This part closes the upper half of a two-pole 125 A breaker, from the joint 33 mm above the panel to a deck at 58, over a base 130 × 50.8 with bays 20.8 wide at 25 pitch. With u from the case centre toward the line end and h from the panel, it caps a 10 mm crossbar journal at u −8, h 18 and a 4.4 mm trip shaft at −26, 33, and holds arc chutes down at h 41.3. A handle skirt 19.8 wide, of radius 33.7, swings through it about 1.2, 34.5 over the left pole. A button stem, 3.1 mm at its top and drafted 0.5° thinner downward, passes at u −20.2, 10.5 right of centre. M4 panel screws 112 apart must clamp cover and base; 3.5 × 38 tapping screws 96.6 apart come from below with heads at h 16, and 2.9 mm ones 69.2 apart hold a front cover. Beside that, a side strip along the left edge screens the handle's live yoke and has 2 mm pegs 74 apart, 18 left of centre. M8 terminals sit 57.8 from the centre at both ends of each pole, on straps with their tops at h 24, and are reached from the front. Hot arc gas leaves at the line end, and live parts need 5 mm of wall overlap. 200,000 a year.

Arc gas and hot conductors rule out a plastic that melts, so the cover is compression moulded in BMC with 0.5° draft. The roof is 2 thick. At the joint the side walls are rebated to 1.2, so that the base's lips overlap them by 5 mm.

The M4 heads seat at h 41.5 in wells of 7.7, with 3.5 mm of material under them, and so clamp cover, base and panel together. The tapping screws from below reach h 54 in bosses of 10.3, which gives 16 mm of thread.

At the two shafts, three tongues reach down to the base: one closes the crossbar's slot in the centre wall, and two cap the trip shaft's bearings. Ribs end 0.1 above the chutes. The button's guide is 16 long, bored 3.35 at the top, to keep the stem from tilting. Four gas slots of 12 × 2 per pole all face the line end, so a single slide forms them.

CAD program (FreeCAD, mm):

```python
"""Main cover."""

import math

import FreeCAD as App
import Part
from FreeCAD import Vector

LENGTH, WIDTH, PITCH, DRAFT = 130, 50.8, 25, 0.5  # widest at the joint, where two walls overlap
POLES = LEFT, RIGHT = -PITCH / 2, PITCH / 2
DECK = 58
SPLIT = 33
WALL = 2
BAY_X, BAY_U = 10.4, 48  # half width and half length of a pole's bay
LIP, LIP_T, SIDE_LIP_U, SPIGOT_W = 5, 1.2, 60, 7.1  # overlap of base and cover at the walls and round the screws
UPSTAND, UPSTAND_X, UPSTAND_U = 5, 23.9, 23.4  # overlap of main cover and side strip beside the live yoke
POCKET_X, POCKET_U = 7.2, 51.1  # terminal pocket: half width, inner end
LUG_X, LUG_U = 8.2, 49.3  # the same in the base, for a lug 16 wide with a nose of 8.5
MOUNT_U, MOUNT_WELL, MOUNT_SEAT = 56, 7.7, 41.5  # M4 cheese head screws, ISO 273 holes; they clamp the cover too
DOVETAIL_U = 61.4
FRONT_SCREW_U = 34.6
CASE_SCREW_U = 48.3
BUTTON_X = 10.5
BUTTON_U = -20.2
STEM_D = 3.1
GUIDE_H = 42
PEG_X, PEG_U, PEG_D = -18, 37, 2  # pegs of the side strip
VENTS, VENT_W = (39.5, 43.5, 47.5, 51.5), 12
BOLT_U = 57.8
TERMINAL = 24
CHUTE_U = (26, 42.5)
CHUTE_X = 8
CHUTE_TOP = 41.3
CROSSBAR = Vector(-8, 18)
YOKE = Vector(1.2, 34.5)
TRIP_BAR = Vector(-26, 33)
JOURNAL_D = 10
SHAFT_D = 4.4
TERMINALS = [(x, end * BOLT_U) for end in (1, -1) for x in POLES]


def mirrored(*corners):
    """Corners of the right half, and those of the left half after them."""
    return [*corners, *[(-a, *rest) for a, *rest in reversed(corners) if a]]


def drafted(corners, h0, h1, taper=DRAFT):
    """A plan view, extruded from h0 and narrowing toward h1.

    Its corners (a, b) or (a, b, radius) run counterclockwise.
    """
    inset = abs(h1 - h0) * math.tan(math.radians(taper))
    rise, up = Vector(0, 0, h1 - h0), Vector(0, 0, 1)
    points = [Vector(corner[0], corner[1], h0) for corner in corners]
    walls, bends = [], []
    for i, corner in enumerate(corners):
        point = points[i]
        before = (point - points[i - 1]).normalize()
        after = (points[(i + 1) % len(points)] - point).normalize()
        n0, n1 = up.cross(before), up.cross(after)  # into the plan
        miter = (n0 + n1) * (1 / (1 + n0.dot(n1)))
        if corner[2:]:
            turn = before.cross(after).z
            radius = math.copysign(corner[2], turn)  # negative in a hollow corner
            centre = point + miter * radius
            inward = [n0, (n0 + n1).normalize(), n1]
            low = [centre - n * radius for n in inward]
        else:
            inward, low = [miter], [point]
        high = [p + n * inset + rise for p, n in zip(low, inward)]
        bends.append((low, high))
        if corner[2:]:
            side = Part.makeLine(low[0], high[0])
            walls.append(side.revolve(centre, Vector(0, 0, math.copysign(1, turn)), math.degrees(n0.getAngle(n1))))

    foot, top = [], []
    for (low, high), (next_low, next_high) in zip(bends, bends[1:] + bends[:1]):
        if len(low) == 3:
            foot.append(Part.Arc(*low).toShape())
            top.append(Part.Arc(*high).toShape())
        a, b, c, d = low[-1], next_low[0], next_high[0], high[-1]
        if a.distanceToPoint(b) > 1e-6:  # none between the two corners of a round end
            foot.append(Part.makeLine(a, b))
            top.append(Part.makeLine(d, c))
            walls.append(Part.Face(Part.makePolygon([a, b, c, d, a])))
    ends = [Part.Face(Part.Wire(edges)) for edges in (foot, top)]
    return Part.makeSolid(Part.makeShell(walls + ends))


def block(xs, us, h0, h1, radius=0):
    (x0, x1), (u0, u1) = sorted(xs), sorted(us)
    corners = [(x0, u0), (x1, u0), (x1, u1), (x0, u1)]
    if radius:
        corners = [(x, u, radius) for x, u in corners]
    return drafted(corners, h0, h1)


def post(places, d, h0, h1, taper=DRAFT):
    height, direction = abs(h1 - h0), Vector(0, 0, 1 if h1 > h0 else -1)
    if not taper:
        return [Part.makeCylinder(d / 2, height, Vector(x, u, h0), direction) for x, u in places]
    end = d / 2 - height * math.tan(math.radians(taper))
    return [Part.makeCone(d / 2, end, height, Vector(x, u, h0), direction) for x, u in places]


def rod(centre, d, x0, x1):
    """A cylinder across, about the point (u, h)."""
    return Part.makeCylinder(d / 2, x1 - x0, Vector(x0, centre.x, centre.y), Vector(1, 0, 0))


def about(middle, half):
    return middle - half, middle + half


def case_plan():
    """The case at its joint, with dovetails for phase barriers and terminal shrouds."""
    x, u, (x0, x1) = WIDTH / 2, LENGTH / 2, about(RIGHT, POCKET_X)
    pocket = [(x0, u, 0.9), (x0, POCKET_U, 2.3), (x1, POCKET_U, 2.3), (x1, u, 0.9)]
    end = [(2.1, DOVETAIL_U, 0.4), (1.4, u, 0.7), *pocket, (x - 1.3, u, 0.7), (x - 2, DOVETAIL_U, 0.4), (x, DOVETAIL_U, 0.7)]
    return mirrored(*[(a, -b, r) for a, b, r in end], *reversed(end))


def tongue(play=0):
    """Between the poles, with a spigot round the two screws at each end."""
    r = SPIGOT_W / 2 + play
    half = (MOUNT_U - CASE_SCREW_U) / 2 + r
    spigots = [block(about(0, r), about(u, half), SPLIT, SPLIT + LIP, r) for u in about(0, (MOUNT_U + CASE_SCREW_U) / 2)]
    return [*spigots, block(about(0, 0.65 + play), about(0, CASE_SCREW_U - 3), SPLIT, SPLIT + LIP)]


def vents(u0, u1):
    return [Part.makeBox(VENT_W, u1 - u0, 2, Vector(x - VENT_W / 2, u0, h - 1)) for x in POLES for h in VENTS]


roof = DECK - WALL
part = drafted(case_plan(), SPLIT, DECK)
part = part.makeFillet(0.4, [e for e in part.Edges if e.CenterOfMass.z > DECK - 0.01])
for x in POLES:
    part = part.cut(block(about(x, BAY_X), about(0, BAY_U), SPLIT, roof, 1))
    for wall in (-1, 1):  # ribs that hold the chute down
        rib = block((x + wall * (CHUTE_X - 0.5), x + wall * (BAY_X + 0.5)), (36, CHUTE_U[1] - 0.2), roof, CHUTE_TOP + 0.1)
        part = part.fuse(rib).removeSplitter()
for x, u in TERMINALS:  # tongues that close the bays over the straps
    strap = block(about(x, LUG_X - 0.2), (u / BOLT_U * BAY_U, u / BOLT_U * LUG_U), SPLIT, TERMINAL + (0.3 if u > 0 else 0.7))
    part = part.fuse(strap).removeSplitter()
part = part.fuse(post([(0, u) for u in about(0, CASE_SCREW_U)], SPIGOT_W + 3.2, roof, SPLIT)).removeSplitter()
part = part.fuse(post([(0, u) for u in about(0, FRONT_SCREW_U)], 6.2, roof, 47)).removeSplitter()
for solid in tongue(0.15):
    part = part.cut(solid)
for wall in (-1, 1):  # rebates
    part = part.cut(block((wall * (RIGHT + BAY_X - 1), wall * (RIGHT + BAY_X + LIP_T + 0.1)), about(0, SIDE_LIP_U + 0.2), SPLIT, SPLIT + LIP + 0.2))
part = part.removeSplitter()
for solid in (
    block(about(0, 2.1), about(CROSSBAR.x, JOURNAL_D / 2 + 0.05), SPLIT + LIP + 0.2, CROSSBAR.y + 2),  # closes the crossbar's slot
    block(about(0, 2.1), about(TRIP_BAR.x, 3.6), SPLIT + LIP + 0.2, SPLIT),  # caps of the trip bar's bearings
    block((RIGHT + 8.2, RIGHT + BAY_X + 0.5), about(TRIP_BAR.x, 4), roof, SPLIT + LIP + 0.2),
    block((RIGHT + 8.5, RIGHT + BAY_X - 0.2), about(TRIP_BAR.x, 3.7), SPLIT + LIP + 0.2, SPLIT),
):
    part = part.fuse(solid).removeSplitter()
part = part.cut(rod(CROSSBAR, JOURNAL_D + 0.3, -3, 3))
part = part.cut(rod(TRIP_BAR, SHAFT_D + 0.3, -3, RIGHT + BAY_X))
part = part.cut(block(about(LEFT, BAY_X), about(YOKE.x, 26.9), SPLIT, DECK, 1)).removeSplitter()  # handle opening
part = part.fuse(block((-UPSTAND_X, 1.25 - UPSTAND_X), about(0, UPSTAND_U), DECK - 0.5, DECK + UPSTAND)).removeSplitter()
part = part.cut(post([(0, u) for u in about(0, MOUNT_U)], MOUNT_WELL, DECK, MOUNT_SEAT))
part = part.cut(post([(0, u) for u in about(0, MOUNT_U)], 4.6, SPLIT + LIP, MOUNT_SEAT))
part = part.cut(post([(0, u) for u in about(0, CASE_SCREW_U)], 2.95, SPLIT + LIP, roof - 0.5))
part = part.cut(post([(0, u) for u in about(0, FRONT_SCREW_U)], 2.4, DECK, 49.5, 0))
part = part.cut(post([(PEG_X, u) for u in about(0, PEG_U)], PEG_D + 0.15, DECK, roof, 0))
part = part.fuse(post([(BUTTON_X, BUTTON_U)], STEM_D + 3, roof, GUIDE_H)).removeSplitter()  # guide for the button's stem
part = part.cut(post([(BUTTON_X, BUTTON_U)], STEM_D + 0.25, DECK, GUIDE_H))
part = part.cut(vents(BAY_U - 1, POCKET_U + 1))

result = part.removeSplitter()
Part.show(result)
```
